- Drives a robot's base axis from an upright motor whose shaft points down. Heights are from the mid-plane of the gear that it meshes with.
- Gear: 94 teeth, module 1.5, 20°, 14 wide, hardened; centres 90 mm apart.
- Motor shaft: 19 mm, its tip at +19 and its flange at +59, with a pilot down to +53. Key 6 wide, 2.5 proud, from +29 to +49. M6 thread in the end.
- The housing has a 62 mm bearing bore from +13 to +35, in line with the motor. The floor below lies at −13.
- 13 N m peak, reversing, at up to 3,100 rpm, in grease.
- The motor's own bearings should carry no more than about two thirds of the tooth force.
- 400 a year.

Centres of 90 mm with 94 teeth leave 26 teeth, on a pitch radius of 19.5 mm. The tooth force is 13 / 0.0195 / cos 20° = 710 N, too much to hang on the motor. The pinion therefore carries a 35 × 62 × 14 ball bearing, 23 mm above the mesh.

The teeth run on until they meet the bearing and serve as its shoulder. Their root is 35.25 mm across and the journal 35.015, so the hob runs out clear of it. A circlip groove holds the bearing on the other side.

The blank is turned from 16MnCr5 and hobbed, and the teeth are case hardened. Bore and journal are then ground in one chucking, so the bearing runs true to the shaft. The keyway ends in a relief groove, 26 mm across and 3 wide, where the slotting tool runs out. The keyway's corners lie 12.66 mm from the axis: a groove of 25 mm would stop 0.16 short of them, and this one clears them by 0.34. It leaves a wall of 4.5 mm under the bearing. An M6 screw from below, its head sunk among the teeth, draws the pinion onto the shaft.

CAD program (CadQuery, mm):

```python
"""J1 pinion. Its own bearing takes the tooth force, between the ends of the teeth and a circlip.
z = 0 is the pinion's lower end, 9 below the mid-plane of the gear that it meshes with."""

import math
import cadquery as cq

LEAD_IN = 0.5


def polar(radius, angle):
    return radius * math.cos(math.radians(angle)), radius * math.sin(math.radians(angle))


J1_SERVO_SHAFT = 19
GEAR_MODULE = 1.5
PINION_TEETH = 26
BACKLASH = 0.08
PINION_WIDTH = 25
PINION_LENGTH = 60
PINION_SHANK = 32
PINION_BEARING, PINION_JOURNAL = (35, 62, 14), (35.015, 20)  # ball bearing 6007, and its m5 seat: diameter, length
CIRCLIP_GROOVE = (33, 1.6)
CIRCLIP_Z = PINION_WIDTH + PINION_BEARING[2]
KEY_WIDTH = 6
SHAFT_SOCKET = 32
KEYWAY_DEPTH = 2.8
KEYWAY_LENGTH = 24
PINION_SCREW_SEAT = 13
KEYWAY_RELIEF = (26, 3)  # diameter and width of the groove into which the pinion's keyway is slotted; it clears the keyway's corners


def turned(profile):
    """Revolves (radius, height) points about the Z axis."""
    return cq.Workplane("XZ").polyline(profile).close().revolve(360, (0, 0), (0, 1))


def involute_gear(teeth, width):
    """Spur teeth of 20 degrees, the first on +X."""
    pitch, pressure = GEAR_MODULE * teeth / 2, math.radians(20)
    base, root, tip = pitch * math.cos(pressure), pitch - 1.25 * GEAR_MODULE, pitch + GEAR_MODULE

    def half_tooth(r):
        roll = math.acos(base / max(r, base))
        return math.degrees((math.pi * GEAR_MODULE / 2 - BACKLASH) / (2 * pitch) + math.tan(pressure) - pressure - math.tan(roll) + roll)

    foot, step = max(base, root + 0.4), 360 / teeth
    middle = (foot + tip) / 2
    gap = half_tooth(foot) + math.degrees(0.25 / root)
    gear = cq.Workplane("XY").moveTo(*polar(foot, -half_tooth(foot)))
    for a in (k * step for k in range(teeth)):
        gear = (
            gear.threePointArc(polar(middle, a - half_tooth(middle)), polar(tip, a - half_tooth(tip)))
            .threePointArc(polar(tip, a), polar(tip, a + half_tooth(tip)))
            .threePointArc(polar(middle, a + half_tooth(middle)), polar(foot, a + half_tooth(foot)))
            .lineTo(*polar(root, a + gap))
            .lineTo(*polar(root, a + step - gap))
            .lineTo(*polar(foot, a + step - half_tooth(foot)))
        )
    return gear.close().extrude(width)


def shaft_socket(top, seat):
    """A keyed bore for a motor's shaft, and the hole of the screw that draws it home."""
    r = J1_SERVO_SHAFT / 2
    bore = turned([(0, -1), (5.5, -1), (5.5, seat), (3.3, seat), (3.3, top - SHAFT_SOCKET), (r, top - SHAFT_SOCKET), (r, top - LEAD_IN), (r + LEAD_IN, top), (0, top)])
    keyway = (
        cq.Workplane("XY", origin=(0, 0, top - KEYWAY_LENGTH))
        .box(r + KEYWAY_DEPTH, KEY_WIDTH, KEYWAY_LENGTH, centered=(False, True, False))
    )
    return bore.union(keyway)


r, seat, end = PINION_SHANK / 2, PINION_JOURNAL[0] / 2, PINION_WIDTH + PINION_JOURNAL[1]
shank = turned([(0, PINION_WIDTH), (seat, PINION_WIDTH), (seat, end), (r, end + 4), (r, PINION_LENGTH - 1), (r - 1, PINION_LENGTH), (0, PINION_LENGTH)])
circlip_groove = (
    cq.Workplane("XY", origin=(0, 0, CIRCLIP_Z))
    .circle(seat + 0.5)
    .circle(CIRCLIP_GROOVE[0] / 2)
    .extrude(CIRCLIP_GROOVE[1])
)
keyway_relief = (
    cq.Workplane("XY", origin=(0, 0, PINION_LENGTH - KEYWAY_LENGTH - KEYWAY_RELIEF[1]))
    .circle(KEYWAY_RELIEF[0] / 2)
    .extrude(KEYWAY_RELIEF[1])
)

result = (
    involute_gear(PINION_TEETH, PINION_WIDTH)
    .union(shank)
    .cut(circlip_groove)
    .cut(shaft_socket(PINION_LENGTH, PINION_SCREW_SEAT))
    .cut(keyway_relief)
)
```
